- Covers the computer on top of a delivery robot.
- Datum: top of the flat metal roof it stands on, midway across and 101 mm ahead of its rear edge, front toward −y.
- Under it: a computer of 114 × 104 mm from y = −98 to 6, whose cooler ends 55 mm up; it gives off 20 W. Cables leave from its back.
- The computer's sockets face forward, between x = −57 and 44 and heights 19 and 42; plugs must reach them.
- The roof has M3 threads at (±91, −56.5) and (±91, 55.5), reached from above.
- A panel stands upright against its back at y = 101; M3 screws come through it at x = ±50, 22 mm up.
- Room: 260 mm wide, y = −123 to 101, 61 mm high.
- Corridor use: knocks and wiping.
- 20 a year, no money for a mould.

Twenty a year do not pay for a mould, so I print it in dark grey PETG, roof down. The upper side edges are 23 mm chamfers at 45°, which print without support; the port window and the two bosses inside the back wall need some.

The box is 208 × 203 × 61 mm with 2.5 mm walls, which leaves 3.5 mm over the cooler. The window in front is 124 × 30.5 mm.

The screws come from above but should clamp near the roof. Each sits in a well, a post tied to the side wall, with its seat 6 mm up, so an M3 × 12 reaches the thread and the tall walls are not squeezed. Two bosses inside the back wall take melted-in inserts for the rear screws.

Heat leaves through thirteen slots a side, 4 mm wide, from 6 to 37 mm up. They end below the chamfers, which start at 38. Ten slots from 10 to 50 mm up would give more area near the cooler, but their upper 12 mm would cut into the chamfers, where a drink spilt on top can run in. The thirteen fit between the screw posts and keep the area seen from the side: 13 × 4 × 31 = 1612 mm² against 10 × 4 × 40 = 1600. They all lie below the cooler, though, and warm air can gather above them, so the first housing must still show that the computer runs at its full 20 W under it without slowing down from heat.

The model, in CadQuery:

```python
"""Housing."""

import math
import cadquery as cq

CLEAR = {3: 3.4, 4: 4.5, 5: 5.5}  # clearance holes, ISO 273 medium
SUNK = {3: (6.72, 2), 4: (8.96, 2.5)}  # ISO 10642: head, key
CAB_BACK = 101
INSERT_HOLE_L = 7
HOUSING_W, HOUSING_H, HOUSING_CHAMFER, HOUSING_FRONT, HOUSING_T = 208, 61, 23, -102, 2.5
HOUSING_Y = (HOUSING_FRONT + CAB_BACK) / 2
HOUSING_SCREWS = [(x, HOUSING_Y + y) for x in (-91, 91) for y in (-56, 56)]
VENTS, VENT_PITCH, VENT_W, VENT_Z = 13, 7.4, 4, (6, 37)  # they end below the chamfers, where a spill would run in
WINDOW, WINDOW_Z = (124, 30.5), 30.5
HOUSING_TIES = [(-50, 22), (50, 22)]  # rear screws; they come through slots in the panel behind, which take up the metal roof's scatter in height


def at_y(y):
    """A workplane that faces the front: local x is x, local y is height, and it extrudes toward -y."""
    return cq.Workplane("XZ", origin=(0, y, 0))


def housing_section(y, inset=0):
    w, h, c = HOUSING_W / 2 - inset, HOUSING_H - inset, HOUSING_CHAMFER - inset * (2 - math.sqrt(2))
    return at_y(y).polyline([(-w, 0), (w, 0), (w, h - c), (w - c, h), (c - w, h), (-w, h - c)]).close()


length, w = CAB_BACK - HOUSING_FRONT, HOUSING_W / 2

wells = (  # screw wells, tied to the side walls
    cq.Workplane("XY")
    .pushPoints([(x * 1.1, y) for x, y in HOUSING_SCREWS])
    .slot2D(0.2 * HOUSING_SCREWS[-1][0] + 12, 12)
    .extrude(HOUSING_H)
)
cavity = housing_section(CAB_BACK - HOUSING_T, HOUSING_T).extrude(length - 2 * HOUSING_T).cut(wells)
housing = housing_section(CAB_BACK).extrude(length).cut(cavity)

head_holes = cq.Workplane("XY", origin=(0, 0, 6)).pushPoints(HOUSING_SCREWS).circle(3.6).extrude(HOUSING_H)
housing = (
    housing.cut(head_holes)
    .copyWorkplane(cq.Workplane("XY", origin=(0, 0, 6 + 3.6 - SUNK[3][0] / 2)))
    .pushPoints(HOUSING_SCREWS)
    .cskHole(CLEAR[3], 2 * 3.6, 90)
)

vents = (
    cq.Workplane("YZ", origin=(0, HOUSING_Y, sum(VENT_Z) / 2))
    .rarray(VENT_PITCH, 1, VENTS, 1)
    .rect(VENT_W, VENT_Z[1] - VENT_Z[0])
    .extrude(w, both=True)
)
window = (
    at_y(HOUSING_FRONT)
    .center(0, WINDOW_Z)
    .rect(*WINDOW)
    .extrude(-HOUSING_T)
    .edges("|Y")
    .fillet(3.5)
)
housing = housing.cut(vents).cut(window)

bosses = at_y(CAB_BACK).pushPoints(HOUSING_TIES).circle(10 / 2).extrude(9)  # bosses for two inserts
insert_holes = at_y(CAB_BACK).pushPoints(HOUSING_TIES).circle(4 / 2).extrude(INSERT_HOLE_L)
housing = housing.union(bosses).cut(insert_holes)

result = housing
```
